Please design the seal between a socket plate and the thin sheet box that it closes. The box stands at the foot of a welding robot and is hosed down.

From the centre of the window: the window is 208 × 118 with R3 corners, and the plate over it is 236 × 146, also R3. Ten M4 screws pass through the joint, at x ±111 and ±37 with y ±66, and at x ±111 with y 0. The plate is 3 mm steel, the box wall 2 mm, and neither is machined flat. With the screws set, the faces lie 2 mm apart.

The plate comes off whenever the backup cells are changed, and the seal should survive that. 400 a year.

Two sheet faces with screws 74 mm apart won't stay flat against each other. A thin hard gasket would leak between the screws, and a firm one would bow the sheet. Closed-cell EPDM foam follows the waves at little force, and doesn't soak up water.

It is 3 mm thick and is squeezed to the 2 mm gap, by a third. That leaves room for the sheet to be some tenths out of flat.

The foam alone can't hold that gap. At a third's squeeze it presses with 0.1 MPa at most, which over its 9,530 mm² is about 95 N for each screw, while an M4 tightened to only 1 N m pulls with some 1,250 N. The screws would crush the foam, and it wouldn't spring back after a change of cells. So each screw passes through a steel spacer ring, 7 mm outside, 4.3 mm inside and 2 mm long, on which the plate stops. The ten rings are bought with the seal and lie in its holes, which are 7 mm wide to take them. All ten go back in after each change of cells.

The outline follows the plate and the opening follows the window, so the rim is 14 mm wide. The screws run along its middle, and each 7 mm hole has 3.5 mm of foam on either side. The frame is one piece without joints, cut with all its holes in one stroke of a steel-rule die.

CAD program (CadQuery, mm):

```python
"""Socket gasket. Closed-cell EPDM."""

import cadquery as cq

BOX_WINDOW, SOCKET_PLATE_RIM = (208, 118), 14
FOAM = 3
GAP_RING_D = 7                  # outside of the steel spacer rings that hold the gap, one round each screw
SOCKET_PLATE_SPOTS = [(i * (BOX_WINDOW[0] + SOCKET_PLATE_RIM) / 6, j * (BOX_WINDOW[1] + SOCKET_PLATE_RIM) / 2) for i in (-3, -1, 1, 3) for j in (-1, 0, 1) if j or abs(i) == 3]


def box_window(thick, margin=0):
    wide, high = (v + 2 * margin for v in BOX_WINDOW)
    return cq.Workplane("XY").rect(wide, high).extrude(thick).edges("|Z").fillet(3)


result = (
    box_window(FOAM, SOCKET_PLATE_RIM)
    .cut(box_window(FOAM))
    .faces(">Z")
    .workplane(origin=(0, 0, FOAM))
    .pushPoints(SOCKET_PLATE_SPOTS)
    .hole(GAP_RING_D)
)
```
